The rotor core of an eight-pole servo motor is a 170 mm stack of sheets, and this is the sheet. The stack is pressed on a 45.06 js6 shaft and passes on 140 N m at peak. Outside it carries eight magnet tiles to a ring, each 4 mm thick and covering 38°, under a 0.4 mm bandage. They turn in a stator bored 114 mm with a running gap of 0.6 mm.

The axis starts and stops all day, so low inertia is worth having; top speed is 5,600 rpm. The stator's sheets are 0.5 mm electrical steel, stamped in the same number, and their centres are otherwise scrap. With 1,500 motors a year, that is a lot of steel.

Taking gap, bandage and magnets off the 114 mm bore leaves 104 mm for the core. That fits inside the stator sheet's waste, so the same die blanks this piece from it in M400-50A and it needs no strip of its own. The 0.5 mm sheet gives 340 to a stack.

Eight windows remove about 44 % of the sheet's area and cut the inertia. What remains has three jobs. The 8.5 mm rim carries flux from pole to pole; half a tile, about 17 mm wide, feeds it, so the flux density there roughly doubles. Spokes 4 mm wide pass on the torque. A 4.5 mm ring grips the shaft.

The bore is 45 ±0.04 mm. Even the loosest pair stays 0.012 mm tight on the shaft. Window corners have a 3 mm radius, which spares both the sheet and the punch.

CAD program (CadQuery, mm):

```python
"""Rotor lamination."""

import math
import cadquery as cq

LAMINATION = 0.5
POLES = 8
CORE_D = 104
CORE_BORE = 45
CORE_RIM, CORE_HUB, SPOKE, WINDOW_R = 8.5, 4.5, 4, 3


def polar(radius, angle):
    return radius * math.cos(math.radians(angle)), radius * math.sin(math.radians(angle))


def rotor_window():
    """One of the windows that trim the inertia, along x"""
    outer = CORE_D / 2 - CORE_RIM
    inner = CORE_BORE / 2 + CORE_HUB
    # half angles of the window, beside spokes of constant width
    outer_angle = 180 / POLES - math.degrees(math.asin(SPOKE / 2 / outer))
    inner_angle = 180 / POLES - math.degrees(math.asin(SPOKE / 2 / inner))
    return (
        cq.Workplane("XY")
        .moveTo(*polar(inner, -inner_angle))
        .lineTo(*polar(outer, -outer_angle))
        .threePointArc((outer, 0), polar(outer, outer_angle))
        .lineTo(*polar(inner, inner_angle))
        .threePointArc((inner, 0), polar(inner, -inner_angle))
        .close()
        .extrude(LAMINATION)
        .edges("|Z")
        .fillet(WINDOW_R)
    )


window = rotor_window()
lamination = cq.Workplane("XY").circle(CORE_D / 2).circle(CORE_BORE / 2).extrude(LAMINATION)
for i in range(POLES):
    lamination = lamination.cut(window.rotate((0, 0, 0), (0, 0, 1), i * 360 / POLES))

result = lamination
```
